A small air cylinder pushes workpieces sideways off a belt into a chute. Design the piece on the end of its rod that touches them.

Measure along the push from the belt's middle line. With the rod in, the thin lock nut on its M4 thread ends 65 mm before the line, and 10 mm of thread stands beyond the nut. The stroke is 80 mm. Workpieces are round, 40 mm across and 32 mm high, in anodised aluminium or nylon, and pass along the middle. The chute's edge is 73.5 mm beyond the line, and a piece must be carried far enough to tip in. The rod's axis is 19 mm above the belt. The rod starts when a piece is within 7 mm of that axis, measured along the belt.

The push is 39 N at up to 200 mm/s, and the part must not mark the workpieces. 450 a year.

Two positions settle the length. Rod in, the face must stay behind a passing workpiece, whose side is 20 mm before the middle line: that allows less than 45 mm. Rod out, the workpiece's centre must pass the chute's edge: that needs more than 38.5 mm. At 42 mm the face stands 3 mm clear of passing pieces and carries their centres 3.5 mm over the edge.

Acetal is softer than the anodised pieces, slides on them and turns cleanly from rod. A mould would not pay at 450 a year.

The head is 16 mm across, to meet a round workpiece squarely: its flat face reaches 7.5 mm to each side of the axis, and a piece can be 7 mm off. It spans 11 to 27 mm above the belt, within the piece's height. Behind it the stem drops to 10 mm, which saves weight on the rod. The edges at both ends are chamfered 0.5 mm. The M4 thread is 12 mm deep, so the part seats on the lock nut before the rod reaches the thread's end.

The part in CadQuery (millimetres):

```python
"""Ejector tip. z runs along the push from the seat on the lock nut (z = 0), which is 65 mm before the belt's middle line with the rod in."""

import cadquery as cq

PITCH = {2.5: 0.45, 3: 0.5, 4: 0.7, 5: 0.8, 6: 1, 10: 1.5}
ROD_THREAD = 12
TIP_D = 16
TIP_L = 42


def tapped(d, depth):
    """A blind thread up from z = 0, drilled three pitches deeper."""
    core, drilled = d - PITCH[d], depth + 3 * PITCH[d]
    return turned(
        (0, 0),
        (d / 2, 0),
        (d / 2, depth),
        (core / 2, depth),
        (core / 2, drilled),
        (0, drilled + 0.3 * core),
    )


def turned(*corners):
    """A body of revolution about z from (radius, z) corners."""
    return cq.Workplane("XZ").polyline(corners).close().revolve(360, (0, 0, 0), (0, 1, 0))


TIP_OUTLINE = [(4.5, 0), (5, 0.5), (5, TIP_L - 15), (TIP_D / 2, TIP_L - 12), (TIP_D / 2, TIP_L - 0.5), (TIP_D / 2 - 0.5, TIP_L)]


def make_ejector_tip():
    return turned((0, 0), *TIP_OUTLINE, (0, TIP_L)).cut(tapped(4, ROD_THREAD))


result = make_ejector_tip()
```
